Design the finger that links a gripper's sliding jaw to its replaceable gripping insert. One design serves both sides, 100 a year.

Datum: the jaw's flat outer face and its front screw. "Out" is away from the part.

1. The jaw holds it by two M4 screws, 12 mm apart lengthwise, from the jaw's side. 6 mm locating sleeves stand 1.4 mm proud. The jaw's foot ends 4.7 mm ahead of the front screw.
2. The insert's shank is 13.95 mm wide, 8.7 mm long and 3.5 mm thick, with an M3 thread 23.5 mm ahead. Its seat lies 7.5 mm out, and its shank starts 19.3 mm ahead. The shank's rear corners are rounded to 2.5 mm, and 2.1 mm fillets join it to the insert's wider head.
3. The insert is changed from outside.
4. The gripped part reaches back to 26 mm ahead. Its side lies 2.5 mm out and must not touch the finger.
5. The grip acts 34.5 mm ahead: 230 N outward in work, 1,100 N at stall.
6. A sensor flag screws to the rear end, 30 mm behind the front screw, with two M3 screws 8 mm apart. They lie 5 mm out, one 6 mm below the middle and one 2 mm above it.
7. Guards leave 12 mm above and below the middle.

At stall, the finger is a cantilever with 1,100 N near its end. I mill it from 42CrMo4 flat bar in three set-ups and blacken it. It is 22 mm high, 1 mm clear of each guard, and 10 mm thick. Just ahead of the jaw's foot it sees about 90 MPa.

The insert lies in a pocket 14 mm wide and 9 mm long. A 4 mm rib stands on each side, and a 2.5 mm tongue backs it. The ribs carry the bending past the pocket, and the tongue takes the countersunk M3 screw from outside.

The last 4 mm is cut back by 4 mm so that the part passes. That is the weakest section, at about 210 MPa. A 1.5 mm radius eases its step.

The M4 threads are blind, 7.1 mm deep, so they don't break through the outer face. Shallow 6 mm counterbores take the sleeves. Both fingers have the flag's threads, so either fits either side.

The model, in build123d:

```python
"""Finger.

The origin lies on the jaw's outer face at the finger's rear end, 30 mm behind the front screw. +X points out and -Z ahead.
On the side that carries the flag, +Y points down.
"""

from dataclasses import dataclass
from build123d import *

PITCH = {2: 0.4, 2.5: 0.45, 3: 0.5, 4: 0.7, 5: 0.8, 6: 1, 8: 1.25}  # ISO coarse threads
CLEARANCE = {2.5: 2.9, 3: 3.4, 4: 4.5, 5: 5.5}
COUNTERBORE = {2.5: 5, 3: 6, 4: 8, 5: 9}
SUNK_HEAD = 6.72  # ISO 10642 M3
SPACER_T, FLANGE_T = 17, 10
REAR_L, FRONT_L = 43, 50
CHANNEL_FLOOR = 16.7
GUIDE_T = 3
JAW_W = 28
GUIDE_SHIM_T = 0.3
FINGER_SCREW_PITCH, SLEEVE, SLEEVE_OUT = 12, (6, 4.2, 4), 1.4  # locating sleeve: outside, bore, length; and how far it enters the finger
FINGER_T = 10
FINGER_H = 22
FINGER_L = 58
FINGER_BACK = 10
REBATE_L, TONGUE_T, FINGER_R, TIP_SCREW = 9, 2.5, 2, 4.5
TIP_SHANK = 14
INNER_R = 2.1
OUTER_R = 2.5
STEP_L = 4
STEP_R = 1.5
TIP_T = 3.5
FLAG_SCREWS = (-6, 2)
X_SPACER = -SPACER_T
X_FLANGE = X_SPACER - FLANGE_T
X_REAR = X_FLANGE - REAR_L
X_NOSE = X_REAR - FRONT_L  # rear face of the gripper's nose, in which the jaws slide
X_GUIDE = X_NOSE - CHANNEL_FLOOR - GUIDE_SHIM_T
X_JAW = X_GUIDE - GUIDE_T - JAW_W / 2
X_FINGER = X_NOSE - FINGER_BACK
UNDER = (Align.CENTER, Align.CENTER, Align.MAX)
REAR = (0, 0, 1)
FAR = (1, 0, 0)
NEAR = (-1, 0, 0)


@dataclass(frozen=True)
class Holes:
    """One line of a hole table."""

    face: tuple  # the way that their face looks
    at: list  # centres on that face
    d: float
    depth: float
    kind: str = "drilled"  # drilled, flat, milled, reamed, bored or tapped
    through: bool = False
    head: tuple = (0, 0)  # counterbore: diameter, depth
    sink: float = 0  # countersink's diameter

    @property
    def core(self):
        """Diameter and depth of the hole that is drilled for a tap or reamer."""
        if self.kind == "tapped":
            return round(self.d - PITCH[self.d] + 0.001, 1 if self.d > 3 else 2), self.depth + 2 * PITCH[self.d]
        return round(self.d - 0.2, 1), self.depth + 0.6


def tapped(face, at, m, depth, **more):
    return Holes(face, at, m, depth, "tapped", **more)


def clear(face, at, m, depth, sunk=0, **more):
    """Clearance holes for a screw M m, whose head lies sunk deep in a counterbore."""
    return Holes(face, at, CLEARANCE[m], depth, through=True, **{"head": (COUNTERBORE[m], sunk) if sunk else (0, 0), **more})


def drill(table):
    """Cuts a hole table from the piece that is being built."""
    for holes in table.values():
        with Locations(*[Plane(p, z_dir=holes.face) for p in holes.at]):
            Cylinder(holes.d / 2, holes.depth, align=UNDER, mode=Mode.SUBTRACT)
            if holes.kind in ("tapped", "reamed") and not holes.through:
                Cylinder(holes.core[0] / 2, holes.core[1], align=UNDER, mode=Mode.SUBTRACT)
            if holes.head[1]:
                Cylinder(holes.head[0] / 2, holes.head[1], align=UNDER, mode=Mode.SUBTRACT)
            if holes.sink:
                Cone(holes.d / 2 - 0.1, holes.sink / 2, (holes.sink - holes.d) / 2 + 0.1, align=UNDER, mode=Mode.SUBTRACT)


def outline(corners, plane=Plane.XY):
    """A face through corners (x, y) or (x, y, radius)."""
    with BuildSketch() as sketch:
        with BuildLine():
            Polyline(*[c[:2] for c in corners], close=True)
        make_face()
        for x, y, radius in (c for c in corners if len(c) > 2):
            fillet(sketch.vertices().sort_by_distance((x, y, 0))[0], radius)
    return plane * sketch.sketch


def mirrored(corners):
    """A whole outline from the corners of its half at +x."""
    return corners + [(-x, *rest) for x, *rest in corners[::-1]]


FINGER_SCREWS = (-FINGER_SCREW_PITCH / 2, FINGER_SCREW_PITCH / 2)
FINGER_HOLES = {
    "jaw screws": tapped(NEAR, [(0, 0, X_JAW - X_FINGER + z) for z in FINGER_SCREWS], 4, 7.1, head=(SLEEVE[0], SLEEVE_OUT + 0.2)),
    "tip screw": clear(FAR, [(FINGER_T, 0, REBATE_L - FINGER_L - TIP_SCREW)], 3, TONGUE_T, sink=SUNK_HEAD),
    "flag screws": tapped(REAR, [(FINGER_T / 2, -y, 0) for y in FLAG_SCREWS], 3, 6),
}
TIP_POCKET = mirrored([(FINGER_H / 2 + 5, -FINGER_L - 12), (FINGER_H / 2 + 5, -FINGER_L), (TIP_SHANK / 2, -FINGER_L, OUTER_R),
                       (TIP_SHANK / 2, REBATE_L - FINGER_L, INNER_R)])
STEP_H = FINGER_T - TONGUE_T - TIP_T
FINGER_STEP = [(0, -FINGER_L), (STEP_H, -FINGER_L), (STEP_H, STEP_L - FINGER_L, STEP_R), (0, STEP_L - FINGER_L)]

with BuildPart() as finger:
    Box(FINGER_T, FINGER_H, FINGER_L, align=(Align.MIN, Align.CENTER, Align.MAX))
    fillet(finger.edges().filter_by(Axis.Y).group_by(Axis.Z)[0].sort_by(Axis.X)[-1], FINGER_R)
    extrude(outline(TIP_POCKET, Plane.YZ), FINGER_T - TONGUE_T, dir=FAR, mode=Mode.SUBTRACT)  # the ribs beside it carry the grip
    extrude(outline(FINGER_STEP, Plane.XZ), FINGER_H, both=True, mode=Mode.SUBTRACT)  # the work passes here
    drill(FINGER_HOLES)

result = finger.part
```
